This part holds a frameless motor concentric with the gear in a robot's elbow, 60 a year, in a closed and greased drum. Its datum is the gear ring's end face. Twelve M3 screws on a 62 mm circle, the first at 15°, clamp part and ring together in the drum's 70 mm bore, and the ring passes up to 120 N m to the drum.

The stator is 49.94 mm across and lies from 5.5 to 17.5 mm; its windings reach from 3 to 19.7 mm, between radii of 16 and 23.5 mm, and its leads leave at 14°. In its 30 mm bore turns the rotor, 29 mm across, from 6.2 to 17.2 mm. A 15 × 24 × 5 mm bearing, from 1 to 6 mm, carries the rotor shaft. A cover with a 49.96 mm spigot lands at 21 mm, held by three M2.5 screws on a 57 mm circle at 60°, 180° and 300°.

Air gap and gear both depend on one axis, so everything that sets it should be cut in one clamping. I mill the part from 7075: flange edge, stator bore, bearing seat and screw lobes are all reached from the motor's side.

The flange is 69.94 mm across and 2.5 mm thick. The screw heads press on it and clamp the gear ring below, so the joint's torque goes straight from ring to drum.

The stator is bonded into a 50 mm bore with a wall of only 1.7 mm. That leaves room for the screw heads outside it. A shoulder 1 mm wide stops the stator's core at 5.5 mm: in a plain bore it could slip, and 0.5 mm deeper its windings would touch the flange. Below the shoulder the bore is 48 mm, which leaves the windings free, as they end at a radius of 23.5 mm. While the adhesive sets, the part stands rim up and the stator rests on the shoulder. Three 7 mm lobes thicken the wall where the cover's threads need metal. The bearing sits in a 28 mm boss, 2 mm inside the windings, against a 1 mm lip. The boss ends at 6 mm, 0.2 mm short of the rotor. A 7 mm slot, open at the end, lets the leads slide in with the stator.

The part in CadQuery (millimetres):

```python
"""Motor carrier. The gear ring's end face, the brief's datum, lies at z = 39, and z points towards the motor."""

from math import hypot
import cadquery as cq

CUP_FOOT = 10
BOARD_CIRCLE = 57
LOBES = (60, 180, 300)
PITCH = {2.5: 0.45, 3: 0.5}
CLEAR = {2.5: 2.9, 3: 3.4}

mounting = 21.5
spline_bore, width = 70, 7.5
stator, stack = 50, 12
LEADS_AT = 14

spline_at = CUP_FOOT + mounting  # the set's mounting distance, from the cup's foot to the circular spline
carrier_at = spline_at + width
stack_at = carrier_at + 5.5
stack_end = stack_at + stack
carrier_end = stack_end + 3.5
flange = carrier_at + 2.5

# A disc with screw lobes blended into it
disc_r = (stator + 3.4) / 2
wall = (
    cq.Workplane("XY", origin=(0, 0, flange))
    .circle(disc_r)
    .extrude(carrier_end - flange)
    .union(
        cq.Workplane("XY", origin=(0, 0, flange))
        .polarArray(BOARD_CIRCLE / 2, LOBES[0], 360, len(LOBES))
        .circle(7 / 2)
        .extrude(carrier_end - flange)
    )
)
wall = (
    wall.edges("|Z")
    .filter(lambda e: abs(hypot(e.Center().x, e.Center().y) - disc_r) < 0.01 and abs(e.Center().y) > 1)
    .fillet(3.5)
)

# leaves a shoulder under the stator's core, outside the windings
lead = 0.4
stator_bore = (
    cq.Workplane("XZ")
    .polyline([
        (0, flange),
        (stator / 2 - 1, flange),
        (stator / 2 - 1, stack_at),
        (stator / 2, stack_at),
        (stator / 2, carrier_end - lead),
        (stator / 2 + lead, carrier_end),
        (0, carrier_end),
    ])
    .close()
    .revolve(360, (0, 0), (0, 1))
)
wall = wall.cut(stator_bore)

# the stator's leads slide in with it
leads = (
    cq.Workplane("XY", origin=(0, 0, stack_end - 4.5))
    .center(stator / 2, 0)
    .rect(10, 7)
    .extrude(carrier_end - stack_end + 4.5)
    .rotate((0, 0, 0), (0, 0, 1), LEADS_AT)
)
wall = wall.cut(leads)

# Flange with clearance holes for the spline screws
body = (
    cq.Workplane("XY", origin=(0, 0, carrier_at))
    .circle((spline_bore - 0.06) / 2)
    .circle(21.5 / 2)
    .extrude(flange - carrier_at)
    .cut(
        cq.Workplane("XY", origin=(0, 0, carrier_at))
        .polarArray(62 / 2, 15, 360, 12)
        .circle(CLEAR[3] / 2)
        .extrude(flange - carrier_at)
    )
    .union(wall)
)

# seat for 6802
body = body.union(
    cq.Workplane("XY", origin=(0, 0, flange)).circle(28 / 2).extrude(carrier_at + 6 - flange)
).cut(
    cq.Workplane("XY", origin=(0, 0, carrier_at + 1)).circle(24 / 2).extrude(5)
)

# Tapped holes: blind with their tap drill
d, length, grip = 2.5, 20, 14.3
pitch = PITCH[d]
full = length - grip + 1.5 * pitch
tap = (
    cq.Workplane("XZ", origin=(BOARD_CIRCLE / 2, 0, carrier_end))
    .polyline([
        (0, 0),
        (d / 2, 0),
        (d / 2, -full),
        ((d - pitch) / 2, -full),
        ((d - pitch) / 2, -full - 2 * pitch),
        (0, -full - 2 * pitch - 0.3 * (d - pitch)),
    ])
    .close()
    .revolve(360, (0, 0), (0, 1))
)
for angle in LOBES:
    body = body.cut(tap.rotate((0, 0, 0), (0, 0, 1), angle))

result = body
```
